- Closes a service opening in the side of a robot's cast elbow. A fitter reaches a small motor's plugs through it.
- Datum: the elbow axis, x forward and z up. A flat pad surrounds the opening.
- Opening: 44 mm across, centred at (66, 112).
- The pad's edge lies 0.5 mm outside an outline that joins these circles (x, z, radius) by tangents: (70, 190, 10), (16, 164, hollow 44), (38, 84, 27), (92, 128, 34), (118, 190, 10).
- M4 threads in the pad, 9 mm deep: (68, 192), (120, 192), (114, 120).
- Carries no load but its own weight and a knock from a hand. It moves with the arm.
- Indoors, 0 to 45 °C, with grinding dust and some weld spatter.
- 3,000 a year.

A flat plate would close the hole, but a flange with a hump is much stiffer against a knock. At 3,000 a year a mould pays for that shape. PC-ABS is tough enough for knocks and is coloured in the mould, so it needs no paint.

The flange is 3 mm thick and follows the pad's edge. The hump stands 20 mm high with a 3 mm roof. At the pad its inside just clears the 44 mm opening.

The hump's sides lean 8° and the flange's edge 2°, so the part leaves a plain two-part mould. Radii of 1.5 mm where hump and flange meet ease the flow and the stress there. The outer crown is rounded by 11 mm and the inner by 8 mm.

Three 4.6 mm holes take the M4 screws, all on the flat flange beside the hump, where a key reaches them straight on.

CAD program (CadQuery, mm):

```python
"""Neck cover."""

import math
import cadquery as cq

COVER_WALL, COVER_DRAFT, COVER_SEAT = 3, 2, 3
COVER_FILLET = 1.5
COVER_HOLE = 4.6
ELBOW_Y = (-58, 70)
NECK_COVER = [(70, 190, 10), (16, 164, -44), (38, 84, 27), (92, 128, 34), (118, 190, 10)]
NECK_HUMP, NECK_HUMP_H = [(38, 84, 24), (66, 112, 28), (93, 160, 25), (-10, 176, -74)], 20
NECK_SCREWS_AT = [(68, 192), (120, 192), (114, 120)]


def arcs(chain, inset=0.0):
    """Each circle of a chain as centre, signed radius, and the angles of its outward normal where the outline joins and leaves it."""
    normals = []
    for (u0, v0, r0), (u1, v1, r1) in zip(chain, chain[1:] + chain[:1]):
        normals.append(math.atan2(v1 - v0, u1 - u0) - math.acos((r0 - r1) / math.hypot(u1 - u0, v1 - v0)))
    out = []
    for k, (u, v, r) in enumerate(chain):
        sweep = (normals[k] - normals[k - 1]) % math.tau - (math.tau if r < 0 else 0)
        out.append((u, v, r - inset, normals[k - 1], normals[k - 1] + sweep))
    return out


def outline(chain, level, inset=0.0):
    """The closed outline round a chain of circles, at a level along y."""
    bends = [[(u + r * math.cos(t), v + r * math.sin(t)) for t in (a, (a + b) / 2, b)] for u, v, r, a, b in arcs(chain, inset)]
    path = cq.Workplane("XZ", origin=(0, level, 0)).moveTo(*bends[0][0]).threePointArc(*bends[0][1:])
    for start, middle, end in bends[1:]:
        path = path.lineTo(*start).threePointArc(middle, end)
    return path.close().val()


def drafted(chain, levels, parting, draft, inset=0.0, radius=0):
    """A body between two levels that narrows away from the parting, with its far rim rounded."""
    wires = [outline(chain, y, inset + abs(y - parting) * math.tan(math.radians(draft))) for y in levels]
    body = cq.Workplane(obj=cq.Solid.makeLoft(wires, True))
    if radius:
        body = body.faces(">Y").edges().fillet(radius)
    return body


face = ELBOW_Y[1] + 1
cover = drafted(NECK_COVER, (face, face + COVER_SEAT), face, COVER_DRAFT)
cover = cover.union(drafted(NECK_HUMP, (face + 1, face + NECK_HUMP_H), face, 8, radius=11))
flange = cover.faces("|Y").faces(">Y[1]").val()
cover = cover.newObject(flange.innerWires()).edges().fillet(COVER_FILLET)
cover = cover.cut(drafted(NECK_HUMP, (face - 1, face + NECK_HUMP_H - COVER_WALL), face - 1, 8, COVER_WALL, 8))
seat = cover.faces("|Y").faces("<Y").val()
cover = cover.newObject(seat.innerWires()).edges().fillet(COVER_FILLET)
for x, z in NECK_SCREWS_AT:
    cover = cover.cut(
        cq.Workplane(
            obj=cq.Solid.makeCone(
                COVER_HOLE / 2, COVER_HOLE / 2 + 0.1, COVER_SEAT + 2, cq.Vector(x, face - 1, z), cq.Vector(0, 1, 0)
            )
        )
    )

result = cover
```
